A satellite receiver with a built-in compass, 42 mm across and 18 g, must stand clear above a drone's canopy. The support starts on a plastic fairing, where an M4 stud rises 8 mm from a nut below, and ends under the receiver, whose own M4 stud hangs down 8 mm. Measured from that lower seat, the canopy's crown is 71 mm up and should stay at least 30 mm below the receiver, while the compass must keep 100 mm from supply leads that run up to 14 mm below the seat. The craft accelerates at up to 2.6 g in rain and spray, and 100 supports are made a year.

The compass rules out ordinary steel, so the mast is 6061 aluminium. It is drawn 10 mm bar, faced and tapped at both ends on a lathe, and its outside stays as drawn.

A length of 112 mm puts the receiver 41 mm above the crown and the compass about 126 mm from the leads, so both demands are met with something in hand.

The load is slight. At 2.6 g the receiver weighs 0.46 N on a lever of about 120 mm, and the mast's own 0.6 N acts at half its length. Together they bend the lower stud with some 90 N mm, or about 28 MPa in an M4 core. The bar's 10 mm serves as a shoulder: its end face presses on the fairing round the stud.

Each thread is 9.5 mm deep for a stud that enters 8 mm. The mast therefore tightens on its end faces, and the studs don't bottom.

The model, in build123d:

```python
"""Mast. An M4 hole in each end."""

from build123d import *

PITCH = {2.5: 0.45, 3: 0.5, 4: 0.7, 5: 0.8, 6: 1}  # ISO coarse threads
MAST_D = 10
MAST_H = 112
MAST_SOCKET = 9.5
UP = (Align.CENTER, Align.CENTER, Align.MIN)
Z = Vector(0, 0, 1)


def rod(at, along, d, length, mode=Mode.ADD):
    """From a point, or from each of a list of points."""
    with Locations(*[Plane(origin=point, z_dir=along) for point in (at if isinstance(at, list) else [at])]):
        Cylinder(d / 2, length, align=UP, mode=mode)


def hole(at, along, d, depth):
    rod(at, along, d, depth, Mode.SUBTRACT)


def tapped(at, along, d, depth):
    """A blind thread, drilled three pitches deeper."""
    hole(at, along, d, depth)
    hole(at, along, d - PITCH[d], depth + 3 * PITCH[d])


with BuildPart() as mast:
    Cylinder(MAST_D / 2, MAST_H, align=UP)
    tapped((0, 0, 0), Z, 4, MAST_SOCKET)
    tapped((0, 0, MAST_H), -Z, 4, MAST_SOCKET)

result = mast.part
```
